- Closes the gap between a drone's body shell and an arm that leaves it at the front or rear. Needed: 80 a year.
- Datum: the arm's axis, at the collar's outer face.
- The shell's ABS wall, painted later, lies 33 mm behind the datum on the axis, 19 mm behind it 80 mm above the axis, and 48 mm behind it 80 mm below. The collar is bonded to this wall.
- A foam ring on the arm, 137 mm outside and 106 mm inside, presses on the outer face and slides on it as the arm bends.
- A rib of 105 mm diameter on the arm passes through the face and needs 7 mm of room all round.
- Load: only the foam's pressure and rotor wash. Rain and sun.

Eighty small, hardly loaded pieces a year, with one face that follows a curved shell, don't justify a mould. I print the collar in PA12 powder, then fill and paint it.

The outer face is a flange 2.5 mm thick. Its bore is 120 mm: the 105 mm rib plus 7 mm all round. The face runs out to 146 mm, so the foam has an 8.5 mm wide ring to slide on. Behind the flange the inside opens to 140 mm. The outside flares from 146 to 184 mm over 44 mm, which widens the foot for the glue.

The foot is cut to the shell's shape with 0.2 mm for adhesive. One weakness remains: the shell leans away below, so over the lower part the 44 mm length stops short, by up to 7 mm at the very bottom. That stretch must be closed with filler when the collar is bonded; a longer skirt would cure it.

CAD program (CadQuery, mm):

```python
"""Nose collar."""

import math
import cadquery as cq

ROTOR_R, POD_Z = 1900, 1045
ARM_ANGLES = [-90 + 60 * k for k in range(6)]
DIHEDRAL = 4.5
BOND = 0.2  # glue line
SLEEVE_X = -140
MOUTH_R = ROTOR_R + SLEEVE_X
ARM_L = 1076
ARM_TIP_S = 8
ARM_ROOT_S = ARM_TIP_S - ARM_L
ARM_SEAL_GAP = 7
TUB_Z = 760
TUB = [(TUB_Z, 284, 554, 4, 0), (763, 312, 583, 4, 0), (776, 334, 608, 4, 0), (805, 348, 632, 3.9, 0), (865, 355, 645, 3.8, 0), (965, 361, 656, 3.7, 0), (1066, 366, 665, 3.6, 0), (1100, 368, 668, 3.6, 0)]
FAIRING_BORE = 120
FAIRING_T = 2.5
FAIRING_MOUTH_S = ARM_ROOT_S - ARM_SEAL_GAP
COLLAR, COLLAR_ROOM_D = [(0, 73), (-12, 74), (-22, 76), (-32, 81), (-44, 92)], 140


def oval(z, a, b, n, y=0):
    """A plan outline, 2a wide and 2b long. n: 2 is an ellipse, 4 nearly square."""
    fine = [cq.Vector(a * abs(math.cos(t)) ** (2 / n), b * math.sin(t) ** (2 / n)) for t in (k * math.pi / 400 for k in range(201))]
    run = [0]
    for p, q in zip(fine, fine[1:]):
        run.append(run[-1] + (q - p).Length)
    quarter = []
    for k in range(11):
        s = run[-1] * k / 10
        i = min(sum(r <= s for r in run) - 1, 199)
        quarter.append(fine[i] + (fine[i + 1] - fine[i]) * ((s - run[i]) / (run[i + 1] - run[i])))
    half = [(p.x, p.y) for p in quarter[:-1]] + [(-p.x, p.y) for p in quarter[:0:-1]]
    points = [cq.Vector(s * u, y + s * v, z) for s in (1, -1) for u, v in half]
    return cq.Wire.assembleEdges([cq.Edge.makeSpline(points, periodic=True, parameters=list(range(41)))])


def even(rows, count):
    """Rows at even steps, on curves that pass through the given ones and never overshoot them."""
    steps = [math.hypot(b[0] - a[0], b[1] - a[1]) for a, b in zip(rows, rows[1:])]
    rates = [[(v - u) / h for u, v in zip(a, b)] for a, b, h in zip(rows, rows[1:], steps)]
    slopes = [rates[0], *([2 * p * q / (p + q) if p * q > 0 else 0 for p, q in zip(a, b)] for a, b in zip(rates, rates[1:])), rates[-1]]
    out = []
    for i in range(count):
        s, k = i * sum(steps) / (count - 1), 0
        while k < len(steps) - 1 and s > steps[k]:
            s, k = s - steps[k], k + 1
        t, h = s / steps[k], steps[k]
        out.append([(1 + 2 * t) * (1 - t) ** 2 * a + t * (1 - t) ** 2 * h * p + t * t * (3 - 2 * t) * b + t * t * (t - 1) * h * q
                    for a, b, p, q in zip(rows[k], rows[k + 1], slopes[k], slopes[k + 1])])
    return out


def hull(rows, wall=0, count=24):
    """A smooth solid through plan outlines; with wall, the room inside it."""
    rows, outlines = even(rows, count), []
    for k, (z, a, b, *rest) in enumerate(rows):
        p, q = rows[max(k - 1, 0)], rows[min(k + 1, count - 1)]
        lean = math.atan2(q[1] - p[1], q[0] - p[0])
        outlines.append(oval(z + wall * math.sin(lean), a - wall * math.cos(lean), b - wall * math.cos(lean), *rest))
    return cq.Solid.makeLoft(outlines)


def on_arm(angle, s=0):
    """z outward along the arm, x down, y across."""
    return (
        cq.Location((0, 0, 0), (0, 0, 1), angle)
        * cq.Location((MOUTH_R, 0, POD_Z), (0, 1, 0), 90 - DIHEDRAL)
        * cq.Location((0, 0, s))
    )


def flare(rows):
    """The half section of a round fairing with a curved flank."""
    return (
        cq.Workplane("XZ")
        .spline([(r, z) for z, r in rows])
        .lineTo(0, rows[-1][0])
        .lineTo(0, rows[0][0])
        .close()
    )


def tub_from(angle, grow):
    """The tub's outside, as seen from the mouth of an arm's fairing."""
    return hull(TUB, -grow).moved(on_arm(angle, FAIRING_MOUTH_S).inverse)


bore = cq.Workplane("XY").circle(FAIRING_BORE / 2).extrude(2 * FAIRING_T, both=True)
room = cq.Workplane("XY").workplane(offset=-FAIRING_T).circle(COLLAR_ROOM_D / 2).extrude(COLLAR[-1][0])

collar = (
    flare(COLLAR)
    .revolve(360, (0, 0), (0, 1))
    .cut(bore)
    .cut(room)
    .cut(cq.Workplane(obj=tub_from(ARM_ANGLES[0], BOND)))
)

result = collar
```
